Patients straighten a zipped forearm sleeve, and draw it off, by a strap at its wrist end, pulling with up to 50 N along the arm. The strap joins the sleeve's outside on the left of the zip. From the zip's centreline, the slider reaches 3.5 mm to each side; when shut it stops 5 mm from the wrist edge, and it must pass freely. The zip's end stop, 5 mm wide, lies 3 to 5 mm from the wrist edge. A finger grip 8 mm wide, 11 mm over its ribs, is fixed at the strap's free end. The sleeve is worn daily; 50 straps are needed a year.

A 50 N pull is small for webbing, so comfort in the hand sets the width: 28 mm, at 1.5 mm thick. The narrowest section that carries the whole pull is the tail at the fold: 50 / (15.9 × 1.5) = 2.1 N/mm². The strap is laser-cut in one piece, which seals its edges, and folded.

The sewn tail runs 30 mm up the sleeve, so that the stitches share the pull over a length. Its edge stands 4 mm from the zip's centreline, 0.5 mm clear of the slider. The tail narrows from about 16 mm at the fold to 7 mm at its end.

The fold begins 2.5 mm from the wrist edge, 0.5 mm short of the zip's end stop and well short of the shut slider, so the full width can cross in front of the zip there. It turns up through 90° on a 1.5 mm inside radius. Beyond it 45 mm stand free for the fingers, running 14° aslant.

CAD program (FreeCAD, mm):

```python
"""Pull strap. Origin on its underside where the fold begins, 5.5 mm left of the zip's centreline and 2.5 mm from the wrist edge; x to the right, y up the sleeve, z away from it.
ZIP_X and STRAP_X count from a line 0.5 mm right of the zip's centreline."""

import math
import FreeCAD as App
import Part
from FreeCAD import Vector

ZIP_X = -0.5
SLIDER_W = 7
STRAP_W, STRAP_T, STRAP_X = 28, 1.5, -6
STRAP_SEWN, STRAP_TAIL_W, STRAP_TAIL_X = 30, 7, ZIP_X - SLIDER_W / 2 - 0.5 - STRAP_X  # its tail is sewn left of the slider's way
STRAP_FREE, STRAP_BEND_R, STRAP_SKEW = 45, 1.5, 14


def cos(angle):
    return math.cos(math.radians(angle))


def tan(angle):
    return math.tan(math.radians(angle))


STRAP_SHEAR = tan(STRAP_SKEW)


def strap_strip(start, end):
    """The strap's outline between two distances from its fold; it crosses the fold aslant."""
    half = STRAP_W / 2 / cos(STRAP_SKEW)
    return [(side * half - d * STRAP_SHEAR, d) for side, d in ((-1, start), (1, start), (1, end), (-1, end))]


def polygon_face(points):
    return Part.Face(Part.makePolygon(points + points[:1]))


STRAP_TAIL = [strap_strip(0, 0)[0], (STRAP_TAIL_X, 0), (STRAP_TAIL_X, STRAP_SEWN), (STRAP_TAIL_X - STRAP_TAIL_W, STRAP_SEWN)]

outer_r = STRAP_BEND_R + STRAP_T
tail = polygon_face([Vector(x, y, 0) for x, y in STRAP_TAIL]).extrude(Vector(0, 0, STRAP_T))

half = STRAP_W / 2 / cos(STRAP_SKEW)
section = polygon_face([Vector(-half, 0, 0), Vector(half, 0, 0), Vector(half, 0, STRAP_T), Vector(-half, 0, STRAP_T)])
bend = section.revolve(Vector(0, 0, outer_r), Vector(-1, 0, 0), 90)

free = polygon_face([Vector(x, -STRAP_BEND_R, outer_r + d) for x, d in strap_strip(0, STRAP_FREE)])
free = free.extrude(Vector(0, -STRAP_T, 0))

result = tail.fuse(bend).fuse(free).removeSplitter()
Part.show(result)
```
